- Behind the base of a benchtop robot: carries the fixed end of a moving cable conduit and the robot's cable socket, and leads wires into the base.
- Datum: on the base's rear face, level with the work plate's top, in the plane of the conduit's fixed end. x right, y back, z up.
- Base: M4 threads at x 13 and 52, z 22.5; a lead opening from x 18 to 50, z 7 to 18.
- Conduit fitting: M20, facing left, axis at y 82, z 2, its thread 6.5 mm long.
- Socket: M20, facing right on the same axis, 16 mm deep behind its panel.
- Both have locknuts 24 mm across flats, 5 mm thick.
- Room: the bench is at z -16; the moving axis passes above z 40.
- Load: about 0.2 kg of fittings and conduit. Indoors. 250 a year.

Both fittings share one axis, so a small open tray can hold them in its two ends. I cut it from 1.2 mm DC01 and make three bends: one for the wall on the base and one for each end. It is then zinc plated.

The floor's underside is at z -14.5, 1.5 mm above the bench. Inside, the locknuts' corners still clear it by 1.4 mm. The ends stand 65 mm apart, which leaves about 42 mm between the socket's body and the fitting's thread for the leads to turn. The open top lets them be laid in.

The wall rises to z 28 for two 4.5 mm screw holes and has a 32 x 11 mm slot that matches the base's opening. Wall and ends stop 4 mm short of their shared corners, so the bends do not tear.

At 82 mm, 2 N gives 164 N mm. On the 57 mm wide bend that is about 12 MPa.

The model, in FreeCAD:

```python
"""Socket bracket. A tray behind the X body; its ends carry the rear conduit's fixed fitting and the robot's socket"""

import math

import FreeCAD as App
import Part
from FreeCAD import Vector

SHEET = 1.2                                   # every cover and bracket
TIGHT_BEND = 2 * SHEET                        # outside radius
CLEAR = {3: 3.4, 4: 4.5, 5: 5.5}
CABLE_HOLE = 20.5                             # for M20 x 1.5 fittings and sockets
X_HALF = 55
X_LEAD_SLOT = (273, 305, 7, 18)
LOOP_FIXED_Y, LOOP_LOW = 137, 2                                     # the conduit's lower run lies further back than its upper run, which widens the loop
LOOP_FIXED_X, SOCKET_X = 255, 320
LOOP_EAR = 15
SOCKET_BRACKET_Z = (LOOP_LOW - 16.5, 28)
SOCKET_SCREWS_X, SOCKET_SCREW_Z = (268, 307), 22.5
RIGHT = Vector(1, 0, 0)
LEFT = Vector(-1, 0, 0)
BACK = Vector(0, 1, 0)
FRONT = Vector(0, -1, 0)


def outline(*corners):
    """A face through corners (u, v) or (u, v, radius), where a rounded corner is a right angle."""
    edges, stops = [], []
    for before, c, after in zip(corners[-1:] + corners[:-1], corners, corners[1:] + corners[:1]):
        p = Vector(c[0], c[1], 0)
        radius = c[2] if len(c) == 3 else 0
        a = (Vector(before[0], before[1], 0) - p).normalize() * radius
        b = (Vector(after[0], after[1], 0) - p).normalize() * radius
        stops.append((p + a, p + b))
        if radius:
            edges.append(Part.Arc(p + a, p + (a + b) * (1 - math.sqrt(0.5)), p + b).toShape())
    for (_, start), (end, _) in zip(stops, stops[1:] + stops[:1]):
        edges.append(Part.LineSegment(start, end).toShape())
    return Part.Face(Part.Wire(Part.sortEdges(edges)[0]))


def bent(*corners):
    """The section of a sheet: corners of its outer face, which turns left by right angles."""
    lefts = [Vector(a[1] - b[1], b[0] - a[0], 0).normalize() * SHEET for a, b in zip(corners, corners[1:])]
    shifts = [lefts[0], *[a + b for a, b in zip(lefts, lefts[1:])], lefts[-1]]
    inner = [(c[0] + s.x, c[1] + s.y, *[r - SHEET for r in c[2:]]) for c, s in zip(corners, shifts)]
    return outline(*corners, *reversed(inner))


def along_x(face, start, end):
    """Extrudes a face drawn in (y, z)."""
    face.Placement = App.Placement(RIGHT * start, App.Rotation(Vector(1, 1, 1), 120))
    return face.extrude(RIGHT * (end - start))


def along_y(face, start, end):
    """Extrudes a face drawn in (x, z)."""
    face.Placement = App.Placement(BACK * start, App.Rotation(RIGHT, 90))
    return face.extrude(BACK * (end - start))


def holes(d, depth, points, axis):
    """Holes that start at points, on a face that looks along axis."""
    return [Part.makeCylinder(d / 2, depth, Vector(*p), axis * -1) for p in points]


def slot(length, width, depth, point, axis, way):
    """A round-ended slot that lies along way."""
    p = Vector(*point)
    half = way * ((length - width) / 2)
    tip = way * (length / 2)
    side = axis.cross(way) * (width / 2)
    wire = Part.Wire([
        Part.Arc(p + half + side, p + tip, p + half - side).toShape(),
        Part.LineSegment(p + half - side, p - half - side).toShape(),
        Part.Arc(p - half - side, p - tip, p - half + side).toShape(),
        Part.LineSegment(p - half + side, p + half + side).toShape(),
    ])
    return Part.Face(wire).extrude(axis * -depth)


length, reach, (floor, top) = SOCKET_X - LOOP_FIXED_X, LOOP_FIXED_Y - X_HALF, SOCKET_BRACKET_Z
left, right, low, high = X_LEAD_SLOT
corner = TIGHT_BEND + 1.6

back = along_x(bent((0, top), (0, floor, TIGHT_BEND), (corner + SHEET, floor)), corner, length - corner)
tray = along_y(bent((0, LOOP_LOW + LOOP_EAR), (0, floor, TIGHT_BEND), (length, floor, TIGHT_BEND), (length, LOOP_LOW + LOOP_EAR)), corner, reach + LOOP_EAR)
bracket = back.fuse(tray).removeSplitter()

cuts = holes(CABLE_HOLE, length, [(0, reach, LOOP_LOW)], LEFT)
cuts += holes(CLEAR[4], SHEET, [(x - LOOP_FIXED_X, 0, SOCKET_SCREW_Z) for x in SOCKET_SCREWS_X], FRONT)
cuts.append(slot(right - left, high - low, SHEET, ((left + right) / 2 - LOOP_FIXED_X, 0, (low + high) / 2), FRONT, RIGHT))
for tool in cuts:
    bracket = bracket.cut(tool)

result = bracket
Part.show(result)
```
